A robot's head nods on a drive that must stand above the neck's turning drive. This part connects the two.

Datum: yaw axis at its output face; x left, y back, z up, in mm.

- Yaw output: four M5 on a 35.5 circle, at 45° to the axes, centring boss 16 × 2.
- Pitch drive: axis along x at y −27, z 195. Its output faces left at x 30; the head swings outside that. Mounting face at x 21, 70 across, four M4 threads on a 62.5 circle; a 55 bearing ring stands 2.04 proud and a 44 output turns within. The drive is 64 long.
- Two neck covers screw on with M3: left at (y, z) = (14, 88), (−34, 130); right at (12, 106), (−38, 146).
- Up to z 70 the covers leave a radius of 45.
- Peak torque 33 N m on either axis; 40 a year.

The drive is 64 mm long and its output faces left, so its body lies nearly central in the neck if it is held at that end. That puts the column on the left: one upright 8 mm plate on a 6.5 mm foot, milled from a block of 7075-T6 on three sides.

The plate starts at x 19, which leaves 2.2 mm beside the heads of the foot's screws. They go in from above before the pitch drive is mounted. At the top the plate is faced back to 6 mm and recessed, so that it clamps the drive's bearing ring.

The plate leans forward with the neck. A slot 22 mm wide lightens it. At the slot's lower end the plate is 44 mm deep, and 33 N m of nodding gives about 15 MPa there. Turning the head asks more: its 33 N m twist the plate, and the two legs beside the slot, 7.6 and 14.5 mm wide where the front one is narrowest, bear about 110 MPa of shear. 7075-T6 yields in shear at about 290 MPa, so they hold. The covers' M3 threads go right through the plate, so both covers are carried by the same wall.

The part in CadQuery (millimetres):

```python
"""Neck column, in the robot's frame: the brief's datum lies at (0, -8, 1460), with the same axes."""

import math
import cadquery as cq

PILOT = 0.1  # spigots that only locate
LEAD = 0.4  # lead-in chamfer


def belt(plane, wheels):
    """A sketch that runs anticlockwise round circles (u, v, radius); it passes those of negative radius on their other side."""
    leaves, meets = [], []
    for (u0, v0, r0), (u1, v1, r1) in zip(wheels, wheels[1:] + wheels[:1]):
        out = math.atan2(v1 - v0, u1 - u0) - math.acos((r0 - r1) / math.hypot(u1 - u0, v1 - v0))
        leaves.append(((u0 + r0 * math.cos(out), v0 + r0 * math.sin(out)), out))
        meets.append(((u1 + r1 * math.cos(out), v1 + r1 * math.sin(out)), out))
    path = plane.moveTo(*meets[-1][0])
    for k, (u, v, r) in enumerate(wheels):
        a0, (end, a1) = meets[k - 1][1], leaves[k]
        if r:
            middle = a0 + math.copysign((math.copysign(1, r) * (a1 - a0)) % math.tau, r) / 2
            path = path.threePointArc((u + r * math.cos(middle), v + r * math.sin(middle)), end)
        path = path.lineTo(*meets[k][0])
    return path.close()


PROUD = 2  # depth of the recess: the output bearing stands 0.04 more beyond the housing's face, and so is clamped
BOSS_D = 16  # pilot on the output face

# The small actuator
OD, FLANGE, FLANGE_T = 70, 44, 6
BEARING_OUTER = 55
COUNT, MOUNT_PCD, OUTPUT_PCD = 4, 62.5, 35.5
TOP = -FLANGE_T - 1  # output bearing's front
FACE = TOP - PROUD  # housing's face
OPENING = FLANGE + 3  # link's bore round the flange

NECK_YAW = (0, -8, 1460)
NOD = (0, -35, 1655)
NECK_PITCH = (30, NOD[1], NOD[2])
COLUMN_IN, COLUMN_OUT, COLUMN_BASE = 19, 27, 6.5
NECK_COVER_SCREWS = [(6, 1548), (-42, 1590), (4, 1566), (-46, 1606)]

_, y, base = NECK_YAW
r = FLANGE / 2
thick = COLUMN_OUT - COLUMN_IN

foot = belt(
    cq.Workplane("XY", origin=(0, 0, base)),
    [(0, y, r), (COLUMN_OUT, y - r, 0), (COLUMN_OUT, y + r, 0)],
).extrude(COLUMN_BASE)
upright = belt(
    cq.Workplane("YZ", origin=(COLUMN_IN, 0, 0)),
    [(NOD[1], NOD[2], 36.5), (y - r - 60, base + 40, -60), (y - r, base, 0), (y + r, base, 0), (y + r - 20, 1560, 20)],
).extrude(thick)
window = belt(
    cq.Workplane("YZ", origin=(COLUMN_IN, 0, 0)),
    [(-10, 1490, 11), (-21, 1600, 11)],
).extrude(thick)

# Room for the pitch actuator's housing, the recess for its bearing and the bore round its flange
recess = (BEARING_OUTER + PILOT) / 2
housing = (
    cq.Workplane("XY", origin=NECK_PITCH)
    .polyline([
        (-20, 0),
        (-20, (OD + 1) / 2),
        (FACE, (OD + 1) / 2),
        (FACE, recess + LEAD),
        (FACE + LEAD, recess),
        (TOP, recess),
        (TOP, OPENING / 2),
        (-2.9, OPENING / 2),
        (-2.9, 0),
    ])
    .close()
    .revolve(360, (0, 0, 0), (1, 0, 0))
)

# Pilot hole for the yaw actuator's boss
boss = (BOSS_D + PILOT) / 2
pilot = (
    cq.Workplane("XZ", origin=NECK_YAW)
    .polyline([(0, 0), (boss + LEAD, 0), (boss, LEAD), (boss, COLUMN_BASE), (0, COLUMN_BASE)])
    .close()
    .revolve(360, (0, 0, 0), (0, 1, 0))
)

column = foot.union(upright).cut(window).cut(housing).cut(pilot)

# M4 screws that hold the pitch actuator
column = (
    column.copyWorkplane(cq.Workplane("YZ", origin=(COLUMN_OUT, NOD[1], NOD[2])))
    .polarArray(MOUNT_PCD / 2, 180 / COUNT, 360, COUNT)
    .cboreHole(4.5, 7.6, 4.2)
)

# M5 screws into the yaw actuator's output flange
column = (
    column.copyWorkplane(cq.Workplane("XY", origin=(0, y, base + COLUMN_BASE)))
    .polarArray(OUTPUT_PCD / 2, 180 / COUNT, 360, COUNT)
    .hole(5.5)
)

# M3 threads for the neck covers
column = (
    column.copyWorkplane(cq.Workplane("YZ", origin=(COLUMN_OUT, 0, 0)))
    .pushPoints(NECK_COVER_SCREWS)
    .hole(3)
)

result = column
```
